- Job: enclose a cable lug at live potential (13.9 kV), so that the air round it carries no field. It must touch the lug.
- Datum: crossing of the bushing axis (x) and the cable axis (z, cable at -z).
- Lug: a disc 36 mm across from x = -10 to 4, centred on the x axis. Its neck is 27 mm wide and 13 mm thick down to z = -24, then swells to 28 mm round at z = -34. A 32 mm barrel below it ends at z = -102. The lug is pushed up from below and must find its own place.
- Bushing cone: 46 mm at x = -11.5, widening 1 mm in 9 toward -x.
- Rear plug: 46 mm at x = 5.5, widening alike toward +x.
- Cable adapter: 43 mm across, top at z = -106.
- Earthed skin: bore 71 mm round x, 68 mm round z. Leave at least 8 mm for insulation, which is injected round this piece.
- Yearly need: 30,000.

A soft conductive piece can press on the lug and bond to the insulation, so this is carbon-filled EPDM. It is injected round two socket cores and a leg core.

It is a ring, 53 mm across from x = -25 to 14, on a 50 mm tube that reaches z = -124. Both leave 9 mm to the earthed skin. The ring overlaps the bushing and the plug, and the tube overlaps the adapter by 18 mm, so no air gap is left outside the screen.

Inside, the 42 mm bore narrows as a funnel into a slot 15 mm thick and 35 mm wide. The funnel turns the lug square. The slot is 1 mm narrower than the disc, which makes the electrical contact, and its round end stops the disc on the axis.

The sockets are 1.5 mm smaller than their cones. Every end is rounded, 2.5 mm outside and 1.2 mm where it lifts off the sliding joint, because the field crowds there.

The model, in build123d:

```python
"""Inner screen."""

from functools import cache
from build123d import *

CONE_TIP_D, CONE_FOOT_D, CONE_L = 46, 56, 90
CONTACT_PROUD = 1.5
GRIP = 1.5
TAPER = (CONE_FOOT_D - CONE_TIP_D) / 2 / CONE_L
PALM_D = 36
PALM_T = 14
CONTACT_X = -10
SEAT_X = CONTACT_X + PALM_T  # the disc's rear face
AXIS_Z = 212
TIP_X, PLUG_TIP_X = CONTACT_X - CONTACT_PROUD, SEAT_X + CONTACT_PROUD
FOOT_X = TIP_X - CONE_L
CUFF_DEPTH = 10  # the bushing's shoulder is 11 long at least
MOUTH_X = FOOT_X - CUFF_DEPTH
BAR_D = 76
REAR_X, REAR_SEAT_X = 66, 62.5
MOUTH_R = 2.5
WALL = 2.5
CABLE_BORE = 42
COLLAR_BORE = 46
COLLAR_L = 8
SCREEN_BAR_D, SCREEN_FRONT_X, SCREEN_REAR_X, SCREEN_LEG_D, SCREEN_END_Z = 53, -25, 14, 50, -124
NOSE_R, HEEL_R = 2.5, 1.2  # every end of the inner screen: its outside, and where it lifts off the sliding joint
SLOT_W, SLOT_PLAY, THROAT_Z, FUNNEL_Z = PALM_D - 1, 0.5, -23, -45
SLOT_FRONT_X, SLOT_REAR_X = CONTACT_X - SLOT_PLAY, SEAT_X + SLOT_PLAY


def profile(*corners):
    """A closed outline through corners (u, v), or (u, v, radius) where it is rounded."""
    with BuildSketch() as outline:
        Polygon(*[c[:2] for c in corners], align=None)
        for u, v, radius in (c for c in corners if len(c) == 3):
            fillet(outline.vertices().sort_by_distance((u, v, 0))[0], radius)
    return outline.sketch


def revolved(axis, *corners):
    """The profile, drawn in the XZ plane, turned about an axis."""
    with BuildPart() as body:
        with BuildSketch(Plane.XZ):
            add(profile(*corners))
        revolve(axis=axis)
    return body.part


def socket_r(depth):
    """Free radius of a socket, so far from the tip of its cone."""
    return (CONE_TIP_D - GRIP) / 2 + TAPER * depth


def funnel(wall=0):
    """The taper, seen from the side, that turns the palm square and leads it into its slot."""
    reach = CABLE_BORE / 2 + 6
    with BuildPart() as taper:
        with BuildSketch(Plane.XZ):
            add(profile((SLOT_FRONT_X, 0), (SLOT_FRONT_X, THROAT_Z, 8), (-reach, FUNNEL_Z), (-reach, -AXIS_Z),
                        (reach, -AXIS_Z), (reach, FUNNEL_Z), (SLOT_REAR_X, THROAT_Z, 8), (SLOT_REAR_X, 0)))
            if wall:
                offset(amount=wall)
        extrude(amount=reach, both=True)
    return taper.part


@cache
def screen_skin():
    """The outside of the inner screen: a ring and a tube. Their ends are beads that curl away from the sliding joints."""
    ring, tube, dip = SCREEN_BAR_D / 2, SCREEN_LEG_D / 2, 0.3
    front, rear, bore = socket_r(TIP_X - SCREEN_FRONT_X) - dip, socket_r(SCREEN_REAR_X - PLUG_TIP_X) - dip, CABLE_BORE / 2 - dip
    with BuildPart() as skin:
        add(revolved(Axis.Z, (0, 0), (tube, 0), (tube, SCREEN_END_Z, NOSE_R), (bore, SCREEN_END_Z, HEEL_R),
                     (bore, SCREEN_END_Z + 3), (0, SCREEN_END_Z + 3)))
        add(funnel(WALL), mode=Mode.INTERSECT)
        fillet([e for e in skin.edges() if FUNNEL_Z - 5 < e.center().Z < -1 and abs(e.center().Y) > 1], 5)
        add(revolved(Axis.X, (SCREEN_FRONT_X + 3, 0), (SCREEN_FRONT_X + 3, front), (SCREEN_FRONT_X, front, HEEL_R), (SCREEN_FRONT_X, ring, NOSE_R),
                     (SCREEN_REAR_X, ring, NOSE_R), (SCREEN_REAR_X, rear, HEEL_R), (SCREEN_REAR_X - 3, rear), (SCREEN_REAR_X - 3, 0)))
    return skin.part


@cache
def front_socket():
    """The room for the bushing."""
    return revolved(Axis.X, (SLOT_FRONT_X, 0), (SLOT_FRONT_X, socket_r(TIP_X - SLOT_FRONT_X)), (FOOT_X, socket_r(CONE_L), MOUTH_R),
                    (FOOT_X, BAR_D / 2), (MOUTH_X, BAR_D / 2), (MOUTH_X, 0))


@cache
def rear_socket():
    """The room for the plug, whose cone has the bushing's tip and taper. It runs on past this piece."""
    return revolved(Axis.X, (SLOT_REAR_X, 0), (SLOT_REAR_X, socket_r(SLOT_REAR_X - PLUG_TIP_X)),
                    (REAR_SEAT_X, socket_r(REAR_SEAT_X - PLUG_TIP_X), MOUTH_R), (REAR_SEAT_X, BAR_D / 2), (REAR_X, BAR_D / 2), (REAR_X, 0))


@cache
def lug_room():
    """The cable bore, which runs on past this piece to a wider foot, the funnel, and the slot whose end sets the palm's hole on the axis."""
    bore, collar = CABLE_BORE / 2, COLLAR_BORE / 2
    with BuildPart() as room:
        add(revolved(Axis.Z, (0, THROAT_Z + 8), (SLOT_W / 2 - 1.5, THROAT_Z + 8), (bore, THROAT_Z - 9, 10), (bore, COLLAR_L - AXIS_Z, 0.5),
                     (collar, COLLAR_L - AXIS_Z), (collar, -AXIS_Z), (0, -AXIS_Z)))
        add(funnel(), mode=Mode.INTERSECT)
        with BuildSketch(Plane.YZ.offset(SLOT_FRONT_X)), Locations((0, PALM_D / 2 + FUNNEL_Z)):
            SlotOverall(-2 * FUNNEL_Z, SLOT_W, rotation=90)
        extrude(amount=SLOT_REAR_X - SLOT_FRONT_X)
    return room.part


with BuildPart() as screen:
    add(screen_skin())
    add([front_socket(), rear_socket(), lug_room()], mode=Mode.SUBTRACT)

result = screen.part
```
